Bed of a cleanroom linear track; it locates everything fixed. Datum: centre of its underside, x across, y along, z up, mm.
- Steel base below: M6 threads (±97, 0/±190/±380), 6 mm dowels (0, ±395).
- Two rails 20 wide, 820 long, at x ±65, centred on y 15, underside z 21, M5 at 60 pitch. Blocks pass at z 25.6.
- Screw housings on z 11: y −348 (M6 ±36, ±8) and y 373 (M6 ±36); dowels ±27. Either takes 5 kN along y.
- Between them runs an 84 wide bracket, underside z 9. Grease drips.
- End plates, y ±435, z 12: M8 ±84, dowels ±100.
- Covers, x ±110, z 20.5: M4 at y ±115/±345.
- On z 24, M3: sensors (96, −285/−274/−218/−207/339/350), clips (98.5, −140/40/220).
- On z 11: motor leads enter at x 54, y −435; M3 clip (33, −393), M4 earth (25, −378).
- 150 a year.

The rails need straight, parallel seats over 820 mm, so I mill the bed from stress-relieved 6061 plate and finish the seats last, with the bed screwed down as it will be in use. Its section steps from 24 mm at the edges to 21 under the rails and 11 at the housing pads.

The left rail lies against a 3 mm high shoulder. The right shoulder stands 0.5 mm off, so that rail can be set parallel to the first. The shoulders stay 1.6 mm below the blocks.

Between the housings a tray 96 mm wide is cut down to z 6. It leaves 3 mm under the moving bracket and catches grease. A bay at the motor end cuts into the right rail's land, down to z 11, where the leads come in.

Each housing stands on two dowels, which share the 5 kN: 2,500/(6 × 7) = 60 MPa on the hole walls below their lead-in. Of the base dowels, one has a hole and the other a slot along y. The anodising is masked at the earth point.

The part in build123d (millimetres):

```python
"""Rail bed."""

import math
from dataclasses import dataclass
from build123d import *

UP, DOWN, FRONT, BACK, LEFT, RIGHT = (0, 0, 1), (0, 0, -1), (0, -1, 0), (0, 1, 0), (-1, 0, 0), (1, 0, 0)
PITCH = {2.5: 0.45, 3: 0.5, 4: 0.7, 5: 0.8, 6: 1, 8: 1.25}
CLEARANCE = {2.5: 2.9, 3: 3.4, 4: 4.5, 5: 5.5, 6: 6.6, 8: 9, 10: 11}
COUNTERBORE = {4: 8, 5: 9.5, 6: 11, 8: 14}
RUN_OUT = 3  # pitches of drilled hole beyond a blind thread
LEAD_IN = 0.5
DOWEL_D = 6
DOWEL_HOLE = 8.5
SLOT_W = DOWEL_D + 0.02
ALONG_Y = (0, 2, 0)
SPOT_D, SPOT_DEPTH = 12, 0.3  # earth points, masked when anodised


@dataclass(frozen=True)
class Holes:
    """Like holes that start at points and run along way. kind: tap or clear (d is the screw's size), drill, spot, ream, bore or slot."""
    kind: str
    d: float
    depth: float
    points: list
    way: tuple = DOWN
    blind: bool = False
    sunk: float = 0  # depth of the counterbore
    stretch: tuple = None  # from centre to centre of a slot's ends


def row(count, pitch):
    return [(k - (count - 1) / 2) * pitch for k in range(count)]


def grid(us, vs):
    return [(u, v) for u in us for v in vs]


def at_x(x, pattern):
    return [(x, y, z) for y, z in pattern]


def at_y(y, pattern):
    return [(x, y, z) for x, z in pattern]


def at_z(z, pattern):
    return [(x, y, z) for x, y in pattern]


BODY_W = 220
BODY_L = 900
MID = BODY_L / 2
STROKE, LIMIT_OVER, BUMPER_OVER = 520, 2, 40
STROKE_MID = MID + 15  # leaves room for the wiring at the motor end
BASE_T = 10
PLATE_T = 15
BOLT_SPAN, BOLT_Z = 168, 22
PLATE_DOWEL_SPAN = 200
BED_L, BED_H = BODY_L - 2 * PLATE_T, 24
SEAT_H, PAD_H, TRAY_H = 21, 11, 6  # rail seats, housing pads and grease tray above the base
TROUGH_W, TRAY_W, TRAY_R = 100, 96, 12
BAY_X, BAY_L, BAY_R = 64, 28, 7  # room for the motor leads where they enter
FREE_SIDE = 0.5  # only the left rail touches its shoulder
RAIL_SPAN = 130
RAIL_W = 20
RAIL_HOLE_Y = row(14, 60)
SIDE_SCREW_Y, SIDE_SCREW_Z = row(4, 230), 30.5
BRACKET_L = 40
BUMPER_L = 28
FIXED_L = 30
FAR_L = 20
HOUSING_GAP = STROKE + 2 * (BUMPER_OVER + BUMPER_L) + BRACKET_L  # the grease tray is as long
FIXED_Y, FAR_Y = STROKE_MID - (HOUSING_GAP + FIXED_L) / 2, STROKE_MID + (HOUSING_GAP + FAR_L) / 2
FIXED_PATTERN, FAR_PATTERN, HOUSING_DOWELS = grid(row(2, 72), row(2, 16)), grid(row(2, 72), [0]), grid(row(2, 54), [0])
SENSOR_X = 96
VANE_L = 100
LIMIT_Y = STROKE / 2 + LIMIT_OVER + VANE_L / 2
SENSOR_Y = [STROKE_MID - MID + y for y in (-LIMIT_Y, -245, LIMIT_Y)]  # near limit, home and far limit from the track's middle
STAND_SCREW_Y = (12, 23)
LANE_X = 106.5
CLIP_Y = (-140, 40, 220)
CLIP_REACH = 8
BED_EARTH = (25, 72 - MID)
INLINE_X = 43
INLINE_Y = 46
STRAP_REACH = 10
STRAP_SCREW = (INLINE_X - STRAP_REACH, INLINE_Y + 11 - MID, PAD_H)


def dowel_pair(depth, points, way, stretch, blind=True, name="dowel"):
    """A reamed hole that places a piece, and a slot toward it that only stops it turning."""
    return {name: Holes("ream", DOWEL_D, depth, points[:1], way, blind), f"{name} slot": Holes("slot", SLOT_W, depth, points[1:], way, blind, stretch=stretch)}


BED_PATTERN, BED_DOWELS = grid(row(2, 194), row(5, 190)), grid([0], row(2, 790))
BED_SIDE = grid(SIDE_SCREW_Y, [SIDE_SCREW_Z - BASE_T])
BED_END, BED_END_DOWELS = grid(row(2, BOLT_SPAN), [BOLT_Z - BASE_T]), grid(row(2, PLATE_DOWEL_SPAN), [BOLT_Z - BASE_T])
BED_HOLES = {
    "bed screws": Holes("clear", 6, BED_H, at_z(BED_H, BED_PATTERN), sunk=7),
    **dowel_pair(PAD_H, at_z(0, BED_DOWELS), UP, ALONG_Y, blind=False),
    "rail screws": Holes("tap", 5, 13, at_z(SEAT_H, grid(row(2, RAIL_SPAN), [STROKE_MID - MID + y for y in RAIL_HOLE_Y])), blind=True),
    "housing screws": Holes("tap", 6, PAD_H, [(x, y + at - MID, PAD_H) for at, pattern in ((FIXED_Y, FIXED_PATTERN), (FAR_Y, FAR_PATTERN)) for x, y in pattern]),
    "housing dowels": Holes("ream", DOWEL_D, DOWEL_HOLE - 1, [(x, at - MID, PAD_H) for at in (FIXED_Y, FAR_Y) for x, _ in HOUSING_DOWELS], blind=True),
    "sensor stand screws": Holes("tap", 3, 8, at_z(BED_H, grid([SENSOR_X], [y + dy for y in SENSOR_Y for dy in STAND_SCREW_Y])), blind=True),
    "clip screws": Holes("tap", 3, 8, at_z(BED_H, grid([LANE_X - CLIP_REACH], CLIP_Y)), blind=True),
    "strap screw": Holes("tap", 3, 7, [STRAP_SCREW], blind=True),
    "earth point": Holes("spot", SPOT_D, SPOT_DEPTH, at_z(PAD_H, [BED_EARTH]), blind=True),
    "earth screw": Holes("tap", 4, PAD_H - SPOT_DEPTH, at_z(PAD_H - SPOT_DEPTH, [BED_EARTH])),
    "left cover screws": Holes("tap", 4, 10, at_x(-BODY_W / 2, BED_SIDE), RIGHT, blind=True),
    "right cover screws": Holes("tap", 4, 10, at_x(BODY_W / 2, BED_SIDE), LEFT, blind=True),
    "motor plate bolts": Holes("tap", 8, 21, at_y(-BED_L / 2, BED_END), BACK, blind=True),
    "far plate bolts": Holes("tap", 8, 21, at_y(BED_L / 2, BED_END), FRONT, blind=True),
    "motor plate dowels": Holes("ream", DOWEL_D, DOWEL_HOLE, at_y(-BED_L / 2, BED_END_DOWELS), BACK, blind=True),
    "far plate dowels": Holes("ream", DOWEL_D, DOWEL_HOLE, at_y(BED_L / 2, BED_END_DOWELS), FRONT, blind=True),
}
SHOULDER_X = (RAIL_SPAN + RAIL_W) / 2


def both_sides(half, free=0):
    """A section from its right half, which is a function of the room left at the reference shoulder."""
    return half(free) + [(-x, z) for x, z in reversed(half(0))]


BED_SECTION = both_sides(lambda free: [(BODY_W / 2, 0), (BODY_W / 2, BED_H), (SHOULDER_X + free, BED_H), (SHOULDER_X + free, SEAT_H),
                                       (TROUGH_W / 2, SEAT_H), (TROUGH_W / 2, PAD_H)], FREE_SIDE)


def pierce(*groups):
    """Cuts groups of holes into the part being built."""
    for h in groups:
        with Locations(*[Plane(p, x_dir=h.stretch, z_dir=-Vector(h.way)).location for p in h.points]):
            if h.kind in ("ream", "bore"):
                add(fitted_hole(h), mode=Mode.SUBTRACT)
            elif h.kind == "slot":
                add(fitted_slot(h), mode=Mode.SUBTRACT)
            elif h.sunk:
                CounterBoreHole(CLEARANCE[h.d] / 2, COUNTERBORE[h.d] / 2, h.sunk, h.depth)
            else:
                Hole((CLEARANCE[h.d] if h.kind == "clear" else h.d) / 2, h.depth)
            if h.blind and h.kind == "tap":
                Hole(pilot(h)[0] / 2, pilot(h)[1])


def fitted_hole(h):
    """The room that a reamed or bored hole takes, with its lead-in; a blind reamed one ends in the drill's point."""
    r, (drill, deep) = h.d / 2, pilot(h)
    end = [(drill / 2, -h.depth), (drill / 2, -deep), (0, -deep - 0.3 * drill)] if h.blind and h.kind == "ream" else [(0, -h.depth)]
    with BuildPart() as room:
        revolve(outline([(0, 0), (r + LEAD_IN, 0), (r, -LEAD_IN), (r, -h.depth), *end]), Axis.Z)
    return room.part


def fitted_slot(h):
    """The room that a dowel's slot takes, with its lead-in."""
    with BuildPart() as room:
        with BuildSketch():
            SlotCenterToCenter(math.hypot(*h.stretch), h.d)
        extrude(amount=-h.depth)
        with BuildSketch():
            SlotCenterToCenter(math.hypot(*h.stretch), h.d + 2 * LEAD_IN)
        extrude(amount=-LEAD_IN, taper=45)
    return room.part


def pilot(h):
    """Diameter and depth of the hole drilled ahead of a tap or reamer."""
    return (round(h.d - PITCH[h.d], 2), h.depth + RUN_OUT * PITCH[h.d]) if h.kind == "tap" else (h.d - 0.15, h.depth + 1)


def outline(points, plane=Plane.XZ, radius=0):
    """A closed polygon as a sketch, with rounded corners if a radius is given."""
    with BuildSketch(plane) as sketch:
        with BuildLine():
            Polyline(*points, close=True)
        make_face()
        if radius:
            fillet(sketch.vertices(), radius)
    return sketch.sketch


with BuildPart() as part:
    extrude(outline(BED_SECTION), BED_L / 2, both=True)
    with BuildSketch(Plane.XY.offset(TRAY_H)), Locations((0, STROKE_MID - MID)):
        RectangleRounded(TRAY_W, HOUSING_GAP, TRAY_R)
    extrude(amount=BED_H, mode=Mode.SUBTRACT)
    with BuildSketch(Plane.XY.offset(PAD_H)), Locations((BAY_X / 2, -BED_L / 2)):
        RectangleRounded(BAY_X, 2 * BAY_L, BAY_R)
    extrude(amount=BED_H, mode=Mode.SUBTRACT)
    pierce(*BED_HOLES.values())

result = part.part
```
